People should notice a white robot from the side. A coloured field on its left skirt does this and frames two distance sensors, each with two barrels.

- Datum: y rearward with the drive axle at y 14, z from the floor.
- The skirt's side is upright from about z 80 to 250 and gently curved in plan, with a radius of 5,000. The whole skirt spans about y −400 to 424 and z 56 to 337.
- Sensor barrels, 15.4 across, stand 2.2 out of the skirt at y −151, −125, 177 and 203, all at z 166. They should end flush with the field.
- A lit rope, 7 wide, is bonded round the field's edge. Its lead passes the skirt at y 164, z 234.
- The field is at least 600 long and shows no screws.
- Wiped with disinfectant; no load. 10 a year.

Nothing loads this piece, so it only has to follow the skirt, frame the sensors and guide the lit rope. I rout it from 2 mm orange ABS sheet and bond it on.

The sheet bends to the skirt by hand: at a radius of 5,000 its surface stretches by 1 / 5,000, or 0.02%. With the bond under it, its face lies 2.2 out, level with the sensor barrels. Their holes are 16.5, about 0.5 clear all round.

The outline is two discs of 83 radius, 552 apart, joined by a band 82 wide that rises toward the rear by 8.7°. That makes 718 in length. The band runs smoothly into the bottom of the front disc and the top of the rear one, so the rope follows long, gentle curves there. At the other two joins, of the band's upper edge with the front disc and of its lower edge with the rear one, bare discs and band would meet in a sharp right angle, which a rope 7 wide can't follow. So both inside corners have a radius of 30, and the rope's middle bends there at about 26. I ask the rope's designer to draw it round these corners, and to choose a kind that bends sideways that far. The band's upper edge passes just under the lead's hole. A 3 mm slit carries the line of the band's upper edge on into the front disc. It is closed at both ends, and stops about 6 short of the rounded corner.

The part in FreeCAD (millimetres):

```python
"""Left inlay. It is drawn for the right skirt, its mirror image, and mirrored at the end; x is 0 in the robot's middle."""

import math
import FreeCAD as App
import Part
from FreeCAD import Vector

WAIST_Z = 338
BOND = 0.1
FLANK_R = 5000
SKIRT_ROWS = [(40, 339, 256, 80, 402), (58, 347, 256, 74, 408), (80, 355, 256, 64, 414), (115, 355, 256, 54, 421), (160, 355, 256, 52, 424),
              (210, 355, 256, 54, 417), (246, 355, 256, 60, 399), (266, 345, 256, 60, 377), (284, 320, 255, 48, 349), (304, 290, 252, 28, 320),
              (320, 276, 248, 16, 303), (338, 268, 245, 11, 292), (356, 264, 243, 10, 288)]  # height, side, crease, depth of the corner, rear
LOBE_R = 83
LOBE_Z = 166
LOBE_SPAN = 276
INLAY_R = 30  # the inside corners between band and lobes, which the lit rope follows
INLAY_T = 2
EYES, EYE_PITCH, EYE_D = (-138, 190), 26, 16
AXLE_Y = 14


def sin(angle):
    return math.sin(math.radians(angle))


def cos(angle):
    return math.cos(math.radians(angle))


def holes(shape, points, d, x0, x1):
    return shape.cut([Part.makeCylinder(d / 2, x1 - x0, Vector(x0, y, z), Vector(1, 0, 0)) for y, z in points])


EYE_HOLES = [(y + way * EYE_PITCH / 2, LOBE_Z) for y in EYES for way in (-1, 1)]
INLAY_X = SKIRT_ROWS[4][1] + 2 * BOND
INLAY_SLOPE = math.degrees(math.asin(0.152))


def inlay_outline():
    """Two lobes and the band that runs from under the front one to the top of the rear one."""
    # drawn with the band along x and its middle at the origin
    rise = LOBE_SPAN * sin(INLAY_SLOPE)
    half = LOBE_R - rise - 0.1
    lobe = Vector(-LOBE_SPAN * cos(INLAY_SLOPE), rise, 0)
    join = Vector(lobe.x + math.sqrt(LOBE_R**2 - (half + rise)**2), -half, 0)

    # the fillet touches the lobe and the upper side of the band
    centre = Vector(lobe.x + math.sqrt((LOBE_R + INLAY_R)**2 - (half + INLAY_R - rise)**2), half + INLAY_R, 0)
    on_lobe = lobe + (centre - lobe) * (LOBE_R / (LOBE_R + INLAY_R))
    on_band = Vector(centre.x, half, 0)
    middle = centre + ((on_lobe + on_band) * 0.5 - centre).normalize() * INLAY_R

    edges = []
    for way in (1, -1):  # the other two joins are smooth
        edges += [
            Part.Arc(join * way, (lobe - Vector(LOBE_R, 0, 0)) * way, on_lobe * way).toShape(),
            Part.Arc(on_lobe * way, middle * way, on_band * way).toShape(),
            Part.LineSegment(on_band * way, join * -way).toShape(),
        ]
    face = Part.Face(Part.Wire(edges))

    x, y = 40 - LOBE_SPAN, LOBE_R - rise + 1.4
    length, r = 100, 1.5
    x0, x1 = x - length / 2 + r, x + length / 2 - r
    slot = Part.Wire([
        Part.LineSegment(Vector(x0, y - r, 0), Vector(x1, y - r, 0)).toShape(),
        Part.Arc(Vector(x1, y - r, 0), Vector(x1 + r, y, 0), Vector(x1, y + r, 0)).toShape(),
        Part.LineSegment(Vector(x1, y + r, 0), Vector(x0, y + r, 0)).toShape(),
        Part.Arc(Vector(x0, y + r, 0), Vector(x0 - r, y, 0), Vector(x0, y - r, 0)).toShape(),
    ])
    face = face.cut(Part.Face(slot))

    # x along y, y along z
    upright = App.Rotation(Vector(1, 1, 1), 120)
    slope = App.Rotation(Vector(0, 0, 1), INLAY_SLOPE)
    return face.transformed(App.Placement(Vector(0, AXLE_Y, LOBE_Z), upright * slope).toMatrix())


def flank_layer(thickness):
    """A layer that lies on the side of the right skirt."""
    def point(r, angle):
        return Vector(INLAY_X - FLANK_R + r * cos(angle), AXLE_Y + r * sin(angle), 0)

    inner, outer = FLANK_R, FLANK_R + thickness
    profile = Part.Wire([
        Part.Arc(point(inner, -5), point(inner, 0), point(inner, 5)).toShape(),
        Part.LineSegment(point(inner, 5), point(outer, 5)).toShape(),
        Part.Arc(point(outer, 5), point(outer, 0), point(outer, -5)).toShape(),
        Part.LineSegment(point(outer, -5), point(inner, -5)).toShape(),
    ])
    return Part.Face(profile).extrude(Vector(0, 0, WAIST_Z))


def make_inlay():
    inlay = inlay_outline().extrude(Vector(400, 0, 0))
    inlay = inlay.common(flank_layer(INLAY_T))
    return holes(inlay, EYE_HOLES, EYE_D + 0.5, 340, 360)


part = make_inlay()

result = part.mirror(Vector(0, 0, 0), Vector(1, 0, 0))
Part.show(result)
```
